Hollow drive shaft in a robot wrist: it takes a spur wheel's torque forward to a mitre gear, with another shaft running inside it.

- Datum: the mitre gears' apex; distances run rearward.
- Mitre gear: bore 30, from 38 to 60 mm, keyway 8 wide.
- Ball bearings 30 × 55 × 13: from 60 to 73 and from 217 to 230.
- Spur wheel: bore 30, from 333 to 349, keyway 8 wide.
- From 245 to 329 it passes through a shaft bored 33 mm; between the bearings there is 50 mm.
- The inner shaft is 12 mm. It turns in two needle cups, 16 mm outside and 10 long, from 34 to 44 and from 94 to 104.
- Torque 66 N m peak, at up to 1,840 rpm, reversing. Clean oil and grease.
- 200 a year.

Everything here must run true on one axis, so the tube is turned from 42CrMo4 round bar, deep-drilled from end to end, and its journals and needle seat are ground.

Outside it is 30.01 mm at the gear, bearings and wheel. Between the bearings it grows to 35 mm, which gives both inner rings a shoulder. Four circlip grooves hold gear, rear bearing and wheel endwise.

One 15.98 mm seat runs from 34 to 104 mm and takes both needle cups, so they line up. Behind it a 14 mm bore clears the inner shaft by 1 mm all round.

Under the front key seat, 4 mm deep, 3 mm of wall remains over the needle seat. Even a tube that thin all round would see only 44 MPa of shear from 66 N m. The keys are worked harder: their short straight flanks carry about 245 MPa, which calls for tempered steel.

The part in FreeCAD (millimetres):

```python
"""A5 tube."""

import FreeCAD as App
import Part
from FreeCAD import Vector

LEAD_IN = 0.5
SPIGOT_H = 5
A4_FACE = -235
WHEEL_W = 16
STAGES = {"A4": (45, -325), "A5": (30, -349)}  # the wheel's bore and rear face
LARGE_MITRE = (2.5, 28, 12, 30, 38, 60, 42)
NEEDLE, TIGHT = (12, 16, 10), 0.02  # TIGHT: interference of a pressed bearing ring
NEEDLE_Z, NEEDLE_SPAN = 34, 60  # two needle cups in the A5 tube's nose keep the A6 shaft from tilting under its overhung mitre gear
CIRCLIPS = {12: (11.5, 1, 1.1), 16: (15.2, 1, 1.1), 17: (16.2, 1, 1.1), 30: (28.6, 1.5, 1.6), 45: (42.5, 1.75, 1.85)}  # DIN 471: groove, ring, groove width
KEYS = {12: (4, 4, 2.5, 14), 15: (5, 5, 3, 20), 24: (8, 7, 4, 32), 25: (8, 7, 4, 20), 30: (8, 7, 4, 14), 32: (10, 8, 5, 40), 45: (8, 7, 4, 14)}  # DIN 6885: width, height, depth, length; the short hub on 45 takes a narrow key
K5 = 0.01


def spin(profile):
    """A half section of (radius, height) points, revolved about z."""
    points = [Vector(r, 0, z) for r, z in profile]
    face = Part.Face(Part.makePolygon(points + points[:1]))
    return face.revolve(Vector(0, 0, 0), Vector(0, 0, 1), 360)


def stepped(outside, inside, edge=LEAD_IN):
    """The half section of a turned piece from rows of (diameter, z from, z to), its ends chamfered."""
    def contour(rows, way):
        points = [(d / 2, z) for d, *ends in rows for z in ends]
        (r0, z0), (r1, z1) = points[0], points[-1]
        return [(r0 - way * edge, z0), (r0, z0 + edge), *points[1:-1], (r1, z1 - edge), (r1 - way * edge, z1)]
    return contour(outside, 1) + contour(inside, -1)[::-1]


def clip_groove(d, z, way):
    """The groove (diameter, z from, z to) of a circlip that lies against z, on that side."""
    return CIRCLIPS[d][0], *sorted((z, z + way * CIRCLIPS[d][2]))


def key_seat(d, z):
    """The round-ended seat of a key centred at z, on the +x side of the shaft."""
    width, _, depth, length = KEYS[d]
    x, r = d / 2 - depth, width / 2
    z0, z1 = z - (length - width) / 2, z + (length - width) / 2
    a, b, c, e = Vector(x, -r, z0), Vector(x, -r, z1), Vector(x, r, z1), Vector(x, r, z0)
    wire = Part.Wire([
        Part.LineSegment(a, b).toShape(),
        Part.Arc(b, Vector(x, 0, z1 + r), c).toShape(),
        Part.LineSegment(c, e).toShape(),
        Part.Arc(e, Vector(x, 0, z0 - r), a).toShape(),
    ])
    return Part.Face(wire).extrude(Vector(d - x, 0, 0))


NECK_FRONT, NECK_REAR = LARGE_MITRE[5], -A4_FACE - SPIGOT_H
A5_WHEEL = (-STAGES["A5"][1] - WHEEL_W, -STAGES["A5"][1])
A5_CLIPS = [(LARGE_MITRE[4], -1), (NECK_REAR, 1), (A5_WHEEL[0], -1), (A5_WHEEL[1], 1)]
LARGE_KEY = sum(LARGE_MITRE[4:6]) / 2
NEEDLE_SEAT = (NEEDLE[1] - TIGHT, NEEDLE_Z, NEEDLE_Z + NEEDLE_SPAN + NEEDLE[2])

tube = spin(stepped([(30 + K5, NEEDLE_Z, NECK_FRONT + 13), (35, NECK_FRONT + 13, NECK_REAR - 13), (30 + K5, NECK_REAR - 13, A5_WHEEL[1] + 4.5)],
                    [NEEDLE_SEAT, (14, NEEDLE_SEAT[2], A5_WHEEL[1] + 4.5)]))

for clip in A5_CLIPS:
    d, z0, z1 = clip_groove(30, *clip)
    tube = tube.cut(spin([(d / 2, z0), (d, z0), (d, z1), (d / 2, z1)]))

for z in (LARGE_KEY, sum(A5_WHEEL) / 2):
    tube = tube.cut(key_seat(30, z))

result = tube.removeSplitter()
Part.show(result)
```
